- Closes one end of an inflated arm link and lets its air in.
- Datum: the outer end face, which rests on a socket floor; the link runs along +x.
- Fits inside a sleeve with a 29.4 mm bore.
- An LDPE film bladder, 28.4 mm inside, is heat-sealed to it. The film's edge is at x = 26.
- A nylon M5 screw enters from the side at x = 7, and its tip stops 4 mm from the axis.
- On the same side, at x = 20, an air fitting with an 8 mm gasket screws into a brass heat-set insert, 6 mm across and 8 mm long. The gasket must cover the insert's rim.
- Load: 30 kPa on the end, about 19 N, pushing toward the socket floor. No leaks.
- Ten a year.

HDPE heat-seals to the LDPE bladder, and at ten a year the round shape is simply turned from bar. The body is 29.2 mm across and 26 mm long, a sliding fit in the sleeve. Beyond it a lip of 28.4 mm, 6 mm long, takes the seal; its 1.5 mm wall leaves the middle open.

Air must reach the bladder but not the screw. The M5 hole is therefore blind, and a 10 mm bore starts at x = 12, leaving 2.5 mm of solid plastic between them.

The fitting's gasket can't seal on a curve, so a flat 9 mm wide is milled 13.8 mm from the axis. A 5.6 mm hole goes down from it into the bore. The insert ends 5.8 mm from the axis, 0.8 mm short of the bore wall, so it has plastic round it along its whole length. The hole is 0.4 mm under the insert, because one as wide as the insert would leave the knurl nothing to melt into: the fitting's bolt would pull the insert out, and the gasket would leak.

The part in CadQuery (millimetres):

```python
"""Port plug. The link's air fitting seats on its flat, and carries none of the link's load."""

import cadquery as cq

LINK_D = 30
SLEEVE_T = 0.3
SLEEVE_ID = LINK_D - 2 * SLEEVE_T
BLADDER_T = 0.1
BLADDER_D = SLEEVE_ID - 0.8  # its seals pass into the sleeve with room, and it swells onto the sleeve at 30 kPa
PLUG_D = SLEEVE_ID - 0.2
END_PLUG_L, PORT_PLUG_L = 13, 26
PLUG_LIP = 6  # the bladder is heat-sealed on this lip
LIP_D = BLADDER_D - 2 * BLADDER_T
PLUG_WALL = 1.5
PLUG_BORE = 10  # the port plug's air way
PLUG_FLOOR = END_PLUG_L - 1  # where the air room begins
LINK_PORT_AT = 20  # the M5 air port, from the far end of a link, clear of its socket
LINK_PORT_FLAT_W = 9
LINK_PORT_Y = 13.8
INSERT_D = 6
INSERT_HOLE_D = INSERT_D - 0.4  # leaves plastic for the insert's knurl to melt into
CROSS_AT = 7  # the M5 cross hole, from the end of a link
CROSS_D = 5
BLIND_TAP, BLIND_DRILL = 12.5, 15  # depths of the blind M5 holes
TAP_DRILL = 4.2
LEAD_IN = 0.5


def side_plane(y, x=0, z=0):
    """A workplane square to the y axis, facing +y."""
    return cq.Workplane("ZX", origin=(x, y, z))


length = PORT_PLUG_L

r, lip_r, end = PLUG_D / 2, LIP_D / 2, length + PLUG_LIP
plug = (
    cq.Workplane("XY")
    .polyline([(0, 0), (0, r - LEAD_IN), (LEAD_IN, r), (length, r), (length, lip_r), (end - LEAD_IN, lip_r), (end, lip_r - LEAD_IN),
               (end, lip_r - PLUG_WALL), (length, lip_r - PLUG_WALL), (length, 0)])
    .close()
    .revolve(360, (0, 0, 0), (1, 0, 0))
    .copyWorkplane(side_plane(r, CROSS_AT))
    .cboreHole(TAP_DRILL, CROSS_D, BLIND_TAP, BLIND_DRILL)
    .copyWorkplane(cq.Workplane("YZ", origin=(length, 0, 0)))
    .hole(PLUG_BORE, length - PLUG_FLOOR)
)
port_flat = side_plane(LINK_PORT_Y, LINK_PORT_AT).rect(PLUG_D, LINK_PORT_FLAT_W).extrude(r)
insert_hole = side_plane(LINK_PORT_Y, LINK_PORT_AT).circle(INSERT_HOLE_D / 2).extrude(-LINK_PORT_Y)

result = plug.cut(port_flat).cut(insert_hole)
```
